Structural shin of a leg prosthesis, joining knee, damper and lower tube. Millimetres from the knee axis: x forward, y sideways, z up.

- Knee: two needle bearings, 16 across, 10 long, outer ends at y ±31.2. The knee head turns between them, 41.9 wide over its 20 mm thrust washers.
- Stop pin: 8 diameter, x 20.5, z 0. The rollers on it, 12 across, reach y ±21.8.
- Knee covers seat at y ±31.2: radius 14 round the axis, 4.6 round the stop pin.
- Damper, 34 wide, rocks on stub pins at x −2, z −137: 13 mm pilots, M16 × 1 heads seated at y ±24.7. 3.2 kN each. A cap, 14 across, closes each head at y ±29.7. The damper's motor, 10 across, hangs to z −199 and swings inside neck and tube.
- Knee's stop nose, 24 wide, lands at z 0, reaching x 36: 6.4 kN.
- Tube: 34 diameter, axis x 4.5, top z −185, 35 inserted, clamped by an 18 high band. 220 N m.
- Electronics: seats 10 wide at y ±28.1, z −119 to −75.
- Rear cover: two M3 screws, x −19, y ±12.3, z −165.
- Strain gauges: a strip 8 high and 6 wide inside the front wall, x 22, y 0, z −160.
- Knee angle sensor, under the cover on the −y side: its lead goes inward at x 5.9, z −10.2, with a plug 5 × 2.8.
- Under 85 wide. Rain, knocks. 400 a year, cheap tooling.

The piece is a hollow shell with bosses on its inside. Milling it from solid would turn most of the block to chips, and a die-casting tool is too dear for 400 a year. So it is sand-cast in A356, with a core for the inside, and heat-treated to T6.

- Walls are 3.5 mm. The skin drafts 1.5° from a parting on the mid-plane; the round bosses taper 4°. The ribs, the beads inside the waist's rear edges, the pads behind the knee covers, the rear cover's lugs, the stop block and the floor above the tube widen toward the wall by at least 1.5° a side: straight sides, 24 mm deep each way at the stop block, would tear the core as it leaves its box. The pad under the strain gauges lies across the mid-plane, where a round one would lock the core in. So it runs on to both sides, 12 high in the middle and with the same taper, until its face meets the curved wall. It is cast 1.5 mm proud, and a 14 mm cutter through the rear window mills it flat at x 22 for the gauges.
- Bearing, pilot and stop-pin bores run through both cheeks, so each pair is cut in line.
- Ribs run up and down from each damper boss. The upper ones also seat the electronics.
- The stop face is cast 1.5 to 2 mm proud and milled to z 0. It meets the nose over a width of 24 mm, 3.5 deep in the middle and 3.8 at the ends: 6.4 kN gives 73 MPa.
- The neck is 40 mm outside and bored 34.05, with a ledge that stops the tube. A 2 mm slit, 28 mm long, lets the band close it. It runs into the skin by a 4 mm radius, with no sharp shoulder.
- The back is open above for the damper, and a window lies low behind.

The part in CadQuery (millimetres):

```python
"""Shin frame."""

import math
import cadquery as cq

EDGE = 0.4  # usual lead-in and edge break
SLIT = 2  # width, in the neck
LEAD_IN = 30  # degrees a side, of the bevel round the recess of each damper pin's cap
DRAFT = 1.5  # degrees a side, of all that stands into the core; its box parts on the mid-plane


def sin(angle):
    return math.sin(math.radians(angle))


def cos(angle):
    return math.cos(math.radians(angle))


def tan(angle):
    return math.tan(math.radians(angle))


def polar(radius, angle, centre=(0, 0)):
    return centre[0] + radius * cos(angle), centre[1] + radius * sin(angle)


TUBE_X = 4.5
PYLON_D = 34
PYLON_TOP = -185
TUBE_PLAY = 0.05  # of the tube in the neck, on diameter
FRAME_ROWS = [
    (-201.5, -16, 25, 20.5, 2), (-192, -16.5, 25.1, 20.8, 2), (-180, -18.5, 25.4, 21.8, 2.1), (-163, -25.5, 27, 25.5, 2.2),
    (-146, -33.5, 29, 30, 2.3), (-133, -37.5, 30.5, 32, 2.4), (-115, -42, 31.5, 34.8, 2.5), (-100, -44.5, 32, 35, 2.5),
    (-74, -45, 34.5, 34.6, 2.6), (-46, -45, 38, 34, 2.7), (-22, -45, 44, 33.6, 2.8), (-7, -45, 46, 33.5, 2.8),
    (5, -45, 45, 33.5, 2.8), (14, -45, 41.5, 33, 2.8), (22, -45, 35.5, 31.5, 2.8),
]
FRAME_WALL, CHEEK_R = 3.5, 17
FRAME_EDGE = [(60, CHEEK_R), (0, CHEEK_R), (*polar(CHEEK_R, 208), -CHEEK_R), (-10, -29, 43), (-10, -37), (-14, -50, 23), (-60, -116)]
CUT_AWAY = [*FRAME_EDGE, (-60, 30), (60, 30)]
WINDOW_X, WINDOW_R = -19, 12
WINDOW_EDGE = [(-44, -136), (-24.6, -148.3), (WINDOW_X, -158.4, WINDOW_R), (WINDOW_X, -186)]
RELIEF_Z, RELIEF_W, RELIEF_H, RELIEF_CORNER = -139, 20, 12, 3  # under the rear cover, for the damper's swing
NECK_D, NECK_END, NECK_CORE, FLOOR_Z = 40, -220, 30, -182.5
NECK_BLEND = 4  # the band's seat runs out into the skin by this radius, with no shoulder
NECK_SLIT = 28  # on the outer side, where walking bends the neck least; the band squeezes it shut from all round
WEB_Y, WEB_W, WEB_TOP, WEB_RUN_OUT = 28.1, 10, -74, 12  # rib up each side wall, on which a case sits
WAIST_BEAD_X, WAIST_BEAD = -3, [(28, -2), (25.5, -16), (25.5, -46), (32, -78), (36, -78), (36, -1.7)]  # y and z of a bead inside the waist's rear edge, which a toe load pulls
GUSSET_W, GUSSET_Y, GUSSET_END = 10, 19.5, -176  # rib down from each trunnion's boss
GAUGE_X = 22
GAUGE_Z = -160
GAUGE_PAD_H, GAUGE_STOCK, GAUGE_MILL_D = 12, 1.5, 14  # the pad is cast proud and milled flat through the rear window
GAUGE_PAD = [(GAUGE_X - GAUGE_STOCK, GAUGE_Z + GAUGE_PAD_H / 2), (GAUGE_X + 8, GAUGE_Z + GAUGE_PAD_H / 2),
             (GAUGE_X + 8, GAUGE_Z - GAUGE_PAD_H / 2), (GAUGE_X - GAUGE_STOCK, GAUGE_Z - GAUGE_PAD_H / 2)]
BOSS_Y, BOSS_R, PAD_Y, PAD_RIM, RECESS_Y, RECESS_GAP = 21, 11, 27.5, 2.2, 31.2, 0.3
LEAD_ANGLE = -60
LEAD_SLOT = (7, 3.4)
LEAD_AT = polar(11.8, LEAD_ANGLE)
LUG_Y, LUG_Z, LUG_SIZE, LUG_END, LUG_TAP = 12.3, -165, 8, -9, 7  # for the rear cover
LUG_TIP, LUG_ROOT, LUG_ROOT_R = (LUG_Y, LUG_Z), (LUG_Y + 4 * LUG_SIZE, LUG_Z), LUG_SIZE * (0.5 + 4 * sin(DRAFT))
LUG = [polar(LUG_ROOT_R, 270 - DRAFT, LUG_ROOT), polar(LUG_SIZE / 2, 270 - DRAFT, LUG_TIP),
       (*polar(LUG_SIZE / 2, 90 + DRAFT, LUG_TIP), LUG_SIZE / 2), polar(LUG_ROOT_R, 90 + DRAFT, LUG_ROOT)]  # y and z, round at the tip
PIVOT_B = (-2, -137)
NEEDLE_SEAT = 15.975
STOP_X = 20.5
STOP_D = 8
STOP_BOSS_Y = 22.5
STOP_BOSS_R = 7.5
ANVIL_X, ANVIL_STOCK, ANVIL_HALF, ANVIL_SEAT_X, ANVIL_SEAT_Y, ANVIL_SEAT_D = 32.5, 1.5, 25, 27.5, 9, 20
ANVIL = [(ANVIL_X, ANVIL_STOCK), (46, ANVIL_STOCK), (46, -22), (ANVIL_X, -4)]
CAP_R = 14
CAP_TAIL_R = 4.6
CAP_BLEND = 14
TRUNNION_RECESS = 17.5
TRUNNION_BEVEL = 2.6
RECESS_FLOOR = 29.7
TRUNNION_D, TRUNNION_Y, TRUNNION_BOSS_Y, TRUNNION_BOSS_R = 13, 24.7, 17.5, 11.5
TRUNNION_HEAD_D = 16
TRUNNION_PITCH = 1
TRUNNION_HEAD_H = RECESS_FLOOR - TRUNNION_Y
TRUNNION_PLAIN = 1.6
THREADS = {2: (1.6, 0.4), 2.5: (2.05, 0.45), 3: (2.5, 0.5), 4: (3.3, 0.7), 5: (4.2, 0.8), 8: (6.8, 1.25)}


def outward(way, x, y, z=0):
    """A place on the inner (way -1) or the outer (way 1) side, with z outward."""
    return cq.Location((x, way * y, z), (1, 0, 0), -90 * way)


def outline(points, plane="XZ", origin=(0, 0, 0)):
    """A closed wire through the points; a third number is the radius of the arc that ends there."""
    sketch = cq.Workplane(plane, origin=origin).moveTo(*points[0][:2])
    for x, y, *arc in points[1:] + points[:1]:
        sketch = sketch.radiusArc((x, y), arc[0]) if arc else sketch.lineTo(x, y)
    return sketch.close()


def blend(rows, steps, count):
    """Rows at even steps, on curves that pass through the given ones and never overshoot them."""
    rates = [[(v - u) / h for u, v in zip(a, b)] for a, b, h in zip(rows, rows[1:], steps)]
    slopes = [rates[0], *([2 * p * q / (p + q) if p * q > 0 else 0 for p, q in zip(a, b)] for a, b in zip(rates, rates[1:])), rates[-1]]
    out = []
    for i in range(count):
        s, k = i * sum(steps) / (count - 1), 0
        while k < len(steps) - 1 and s > steps[k]:
            s, k = s - steps[k], k + 1
        t, h = s / steps[k], steps[k]
        out.append([(1 + 2 * t) * (1 - t) ** 2 * a + t * (1 - t) ** 2 * h * p + t * t * (3 - 2 * t) * b + t * t * (t - 1) * h * q
                    for a, b, p, q in zip(rows[k], rows[k + 1], slopes[k], slopes[k + 1])])
    return out


def flank(start, end, side, widest, full_start, full_end, draft=1.5):
    """Half a section from start round to end. It bulges by the vector side at the fraction widest of the way; fullness 2 is an ellipse, 4 nearly square."""
    way, fine = end - start, []
    for k in range(401):
        c, s = cos(k * 0.45), sin(k * 0.45) * (0 < k < 400)
        full, reach = (full_start, -widest) if c > 0 else (full_end, 1 - widest)
        rise = s ** (2 / full)
        lean = tan(draft) * side.Length / way.Length * rise
        fine.append(start + way * (widest + (reach - math.copysign(lean, reach)) * abs(c) ** (2 / full)) + side * rise)
    run = [0]
    for a, b in zip(fine, fine[1:]):
        run.append(run[-1] + (b - a).Length)
    points, i = [start], 0
    for k in range(1, 14):
        s = run[-1] * k / 14
        while run[i + 1] <= s:
            i += 1
        points.append(fine[i] + (fine[i + 1] - fine[i]) * ((s - run[i]) / (run[i + 1] - run[i])))
    points.append(end)
    ways = [(side.normalized() * sign + way.normalized() * tan(draft)).normalized() * (run[-1] / 14) for sign in (1, -1)]
    return cq.Edge.makeSpline(points, tangents=ways, parameters=list(range(15)), scale=False)


def upright_body(rows, wall=0.0, count=26, draft=1.5):
    """A smooth solid up z through rows (z, rear, front, half width, fullness); with a wall, the room inside it."""
    rows, wires = blend(rows, [b[0] - a[0] for a, b in zip(rows, rows[1:])], count), []
    for k, (z, rear, front, half, full) in enumerate(rows):
        a, b = rows[max(k - 1, 0)], rows[min(k + 1, count - 1)]
        rear_wall, front_wall, side_wall = (wall * math.hypot(1, (b[i] - a[i]) / (b[0] - a[0])) for i in (1, 2, 3))
        ends = cq.Vector(rear + rear_wall, 0, z), cq.Vector(front - front_wall, 0, z)
        wires.append(cq.Wire.assembleEdges(
            [flank(*ends[::way], cq.Vector(0, way * (half - side_wall), 0), 0.5, full, full, draft) for way in (1, -1)]))
    return cq.Solid.makeLoft(wires)


def teardrop(more=0.0):
    """The axis cap's outline, grown by more: two circles and the hollow blends between them."""
    big, small = CAP_R + CAP_BLEND, CAP_TAIL_R + CAP_BLEND
    x = (big**2 - small**2 + STOP_X**2) / (2 * STOP_X)
    a, b = math.degrees(math.acos(x / big)), math.degrees(math.acos((x - STOP_X) / small))
    head, tail, hollow = CAP_R + more, CAP_TAIL_R + more, CAP_BLEND - more
    return [(-head, 0, head), (*polar(head, a), head), (*polar(tail, b, (STOP_X, 0)), -hollow), (STOP_X + tail, 0, tail), (*polar(tail, -b, (STOP_X, 0)), tail), (*polar(head, -a), -hollow)]


def on_wall(points, x, way, lean, length):
    """A rib with an outline of y and z on a side wall, from x where y is least. Toward the wall it leans forward by the draft and runs rearward, or the other way if lean is -1."""
    rise = lean * tan(DRAFT)
    plane = cq.Plane(origin=(x - min(p[0] for p in points) * rise, 0, 0), xDir=(rise, way, 0), normal=(way, -rise, 0))
    wire = outline([(y / cos(DRAFT), z, *arc) for y, z, *arc in points], plane).val()
    return cq.Solid.extrudeLinear(wire, [], cq.Vector(-lean * length, 0, 0))


def across(corners, half, land=0.5):
    """A block across the mid-plane, from its x z corners there, the upper two first. Beyond a narrow land at the parting it widens to both sides by the draft."""
    more = (half - land) * tan(DRAFT)
    ends = [(x - more, z + up * more) for (x, z), up in zip(corners, (1, 1, -1, -1))]
    sections = (ends, -half), (corners, -land), (corners, land), (ends, half)
    return cq.Solid.makeLoft([outline(points, origin=(0, y, 0)).val() for points, y in sections], True)


def frame_room():
    """The core: the room inside the wall, less the bosses and ribs."""
    room = cq.Workplane(obj=upright_body(FRAME_ROWS, FRAME_WALL))
    room = room.cut(across([(-60, FLOOR_Z), (60, FLOOR_Z), (60, NECK_END), (-60, NECK_END)], 40))
    for way in (-1, 1):
        pad = [outline(teardrop(PAD_RIM + rise * tan(DRAFT)), origin=(0, way * (PAD_Y + rise), 0)).val() for rise in (0, 8)]
        room = room.cut(cq.Solid.makeLoft(pad, True))
        room = room.cut(on_wall(WAIST_BEAD, WAIST_BEAD_X, way, 1, 30))
        for (x, z), y, radius in (((0, 0), BOSS_Y, BOSS_R), ((STOP_X, 0), STOP_BOSS_Y, STOP_BOSS_R), (PIVOT_B, TRUNNION_BOSS_Y, TRUNNION_BOSS_R)):
            room = room.cut(cq.Solid.makeCone(radius, radius + 16 * tan(4), 16).moved(outward(way, x, y, z)))
        room = room.cut(on_wall(LUG, LUG_END, way, 1, 25))
        for width, rib in ((WEB_W, [(WEB_Y, PIVOT_B[1]), (WEB_Y, WEB_TOP), (WEB_Y + 4, WEB_TOP + WEB_RUN_OUT), (WEB_Y + 8, PIVOT_B[1])]),
                           (GUSSET_W, [(GUSSET_Y, PIVOT_B[1]), (WEB_Y + 8, PIVOT_B[1]), (WEB_Y + 8, GUSSET_END), (GUSSET_Y, GUSSET_END)])):
            for lean in (1, -1):  # from each flank past the middle
                room = room.cut(on_wall(rib, PIVOT_B[0] + lean * width / 2, way, lean, 0.7 * width))
    room = room.cut(across(ANVIL, ANVIL_HALF))
    return room.cut(across(GAUGE_PAD, 20))  # it ends where its face meets the curved wall


def trunnion_seat():
    """From the step outward: core, thread, and the cap's recess with its bevelled rim."""
    core, floor, bevel = (TRUNNION_HEAD_D - TRUNNION_PITCH) / 2, TRUNNION_HEAD_H, TRUNNION_HEAD_H + EDGE
    top = bevel + TRUNNION_BEVEL / tan(LEAD_IN)
    return outline([(0, 0), (core, 0), (core, TRUNNION_PLAIN), (TRUNNION_HEAD_D / 2, TRUNNION_PLAIN), (TRUNNION_HEAD_D / 2, floor), (TRUNNION_RECESS / 2, floor), (TRUNNION_RECESS / 2, bevel),
                    (TRUNNION_RECESS / 2 + TRUNNION_BEVEL, top), (0, top)]).revolve(360, (0, 0, 0), (0, 1, 0))


def neck_relief():
    """What is cut from the frame's end to leave the band's seat."""
    top, r = FRAME_ROWS[0][0] - NECK_END, NECK_D / 2
    profile = [(r, 0), (r, top), (r + NECK_BLEND, top + NECK_BLEND, NECK_BLEND), (r + NECK_BLEND, 0)]
    return outline(profile, origin=(TUBE_X, 0, NECK_END)).revolve(360, (0, 0, 0), (0, 1, 0))


def neck_bore(d, depth):
    """A round piece up from the neck's end."""
    return cq.Workplane("XY", origin=(TUBE_X, 0, NECK_END)).circle(d / 2).extrude(depth)


frame = (
    cq.Workplane(obj=upright_body(FRAME_ROWS))
    .cut(neck_relief())
    .union(neck_bore(NECK_D, FRAME_ROWS[0][0] - NECK_END))
    .cut(frame_room())
    .cut(outline(CUT_AWAY, origin=(0, 40, 0)).extrude(80))
    .cut(outline([*WINDOW_EDGE, (WINDOW_EDGE[0][0], WINDOW_EDGE[-1][1])], origin=(0, 40, 0)).extrude(80))
)
frame = frame.cut(
    cq.Workplane("YZ", origin=(WINDOW_EDGE[1][0], 0, RELIEF_Z - RELIEF_H / 2))
    .rect(RELIEF_W, RELIEF_H).extrude(-20).edges("|X").fillet(RELIEF_CORNER)
)
frame = frame.cut(
    cq.Workplane("XY", origin=(ANVIL_SEAT_X, 0, 0))
    .slot2D(2 * ANVIL_SEAT_Y + ANVIL_SEAT_D, ANVIL_SEAT_D, 90).extrude(2 * ANVIL_STOCK)
)
# flat seat for the strain gauges
frame = frame.cut(
    cq.Workplane(cq.Plane(origin=(GAUGE_X, 0, GAUGE_Z), xDir=(0, 0, 1), normal=(-1, 0, 0)))
    .circle(GAUGE_MILL_D / 2).extrude(2 * GAUGE_STOCK)
)
# clamp seat for 34 mm tube
frame = (
    frame.cut(neck_bore(NECK_CORE, FLOOR_Z + 1 - NECK_END))
    .cut(neck_bore(PYLON_D + TUBE_PLAY, PYLON_TOP - NECK_END))
    .cut(cq.Solid.makeCone(PYLON_D / 2 + EDGE + 0.2, PYLON_D / 2 - 0.2, EDGE + 0.4, cq.Vector(TUBE_X, 0, NECK_END)))
    .cut(cq.Workplane("XZ", origin=(TUBE_X, 0, NECK_END)).slot2D(2 * NECK_SLIT, SLIT, 90).extrude(-NECK_D))
)
# knee bearings, trunnions and stop pin, in line through both cheeks
for (x, z), d in (((0, 0), NEEDLE_SEAT), (PIVOT_B, TRUNNION_D), ((STOP_X, 0), STOP_D)):
    frame = frame.cut(cq.Workplane("XZ", origin=(x, 40, z)).circle(d / 2).extrude(80))
frame = frame.cut(
    cq.Workplane("XZ", origin=(LEAD_AT[0], -RECESS_Y, LEAD_AT[1]))
    .slot2D(*LEAD_SLOT, 90 + LEAD_ANGLE).extrude(-(RECESS_Y - BOSS_Y + 1))
)
for way in (-1, 1):
    frame = frame.cut(outline(teardrop(RECESS_GAP), origin=(0, way * RECESS_Y, 0)).extrude(-way * 5))
    frame = frame.cut(trunnion_seat().val().moved(outward(way, PIVOT_B[0], TRUNNION_Y, PIVOT_B[1])))
    for x, d in ((0, NEEDLE_SEAT), (STOP_X, STOP_D)):
        mouth = cq.Solid.makeCone(d / 2 - EDGE, d / 2 + EDGE, 2 * EDGE)
        frame = frame.cut(mouth.moved(outward(way, x, RECESS_Y - 2 * EDGE)))
# the thread, and the core hole two pitches deeper
core, pitch = THREADS[3]
for d, depth in ((3, LUG_TAP), (core, LUG_TAP + 2 * pitch)):
    frame = frame.cut(
        cq.Workplane("YZ", origin=(WINDOW_X, 0, LUG_Z))
        .pushPoints([(-LUG_Y, 0), (LUG_Y, 0)]).circle(d / 2).extrude(depth)
    )

result = frame
```
